This is the tube in which a bicycle pump's plunger slides on a rubber ring. Datum: its lower end.
- Below, it fits over a 30 mm plastic spigot with an O-ring, 30.7 mm outside as fitted. The spigot has a groove 0.9 mm deep up to 1.8 mm, running out at 3.1 mm, to hold the tube. A trim ring covers the lowest 4.5 mm.
- Plunger at its lowest: underside at 22.5 mm; piston and buffer 28.5 mm high; travel 415 mm; ring 30.5 mm outside when loose.
- On top, a guide cap enters 28 mm and rests on the end. Its two opposite 7.9 mm buttons spring outward 8 mm below the end.
- The handle's skirt, 33.5 mm inside, passes over the top.
- 6 bar; 450 N down, 100 N up.
- Damp shed; at most 430 g.
- 200,000 a year.

The length is a sum: 22.5 + 28.5 + 415 + 28 = 494 mm. The spigot sets the bore at 30 mm.

Steel tube 32 x 1 is strong enough, with a hoop stress of 0.6 × 15 / 1 = 9 MPa, and weighs about 380 g. A 1.5 mm wall, as a cut thread would want, comes to about 575 g and breaks the limit. So there is no thread: the foot is rolled 0.9 mm inward into the spigot's groove after fitting.

Both ends get a 15 degree lead-in, opening to 30.8 mm, wider than either rubber ring as it enters. Two 8 mm holes, 8 mm below the top, take the cap's buttons.

The tube is sawn, drilled and faced, then phosphated against rust and powder coated outside. The plunger's ring, 0.5 mm wider than the bore when loose, is pressed against the holes' inner edges as it passes on its way in, and sharp edges can cut it. So they are deburred and rounded by 0.2 mm before phosphating, which leaves 0.8 mm of the wall straight for the buttons. The bore is masked, because the ring runs there on phosphate and grease. The two holes are plugged as well: powder of 0.06 to 0.08 mm a side would leave them 7.84 to 7.88 mm wide, too tight for the 7.9 mm buttons.

CAD program (CadQuery, mm):

```python
"""Barrel, drawn as fitted, with its foot rolled in. The tube is made with a straight foot: set crimp to 0 for that."""

import cadquery as cq

BARREL_D = 32
BORE = 30
BARREL_L = 494
MOUTH_D, MOUTH_L = 30.8, 1.5  # 15 degree lead-ins, wider than the O-rings that enter them
CRIMP, CRIMP_L, CRIMP_END = 0.9, 1.8, 3.1  # its foot is rolled into a groove of the base, under the foot ring
BUTTON_HOLE = 8
BUTTON_Z = -8
HOLE_ROUND = 0.2  # on the holes' inner edges, which the plunger's ring passes on its way in

crimp = CRIMP

r, bore, mouth = BARREL_D / 2, BORE / 2, MOUTH_D / 2
barrel = (
    cq.Workplane("XZ")
    .polyline([(mouth - crimp, 0), (r - crimp, 0), (r - crimp, CRIMP_L + 0.3), (r, CRIMP_END + 0.3), (r, BARREL_L), (mouth, BARREL_L), (bore, BARREL_L - MOUTH_L),
               (bore, CRIMP_END), (bore - crimp, CRIMP_L), (bore - crimp, MOUTH_L)])
    .close()
    .revolve(360, (0, 0, 0), (0, 1, 0))
)
button_hole = (
    cq.Workplane("XZ", origin=(0, 0, BARREL_L + BUTTON_Z))
    .circle(BUTTON_HOLE / 2)
    .extrude(BARREL_D, both=True)
)

# This box holds the holes' edges in the bore, but not those outside
inner_edges = cq.selectors.BoxSelector((-BUTTON_HOLE, -mouth, BARREL_L + 2 * BUTTON_Z), (BUTTON_HOLE, mouth, BARREL_L), boundingbox=True)

result = barrel.cut(button_hole).edges(inner_edges).fillet(HOLE_ROUND)
```
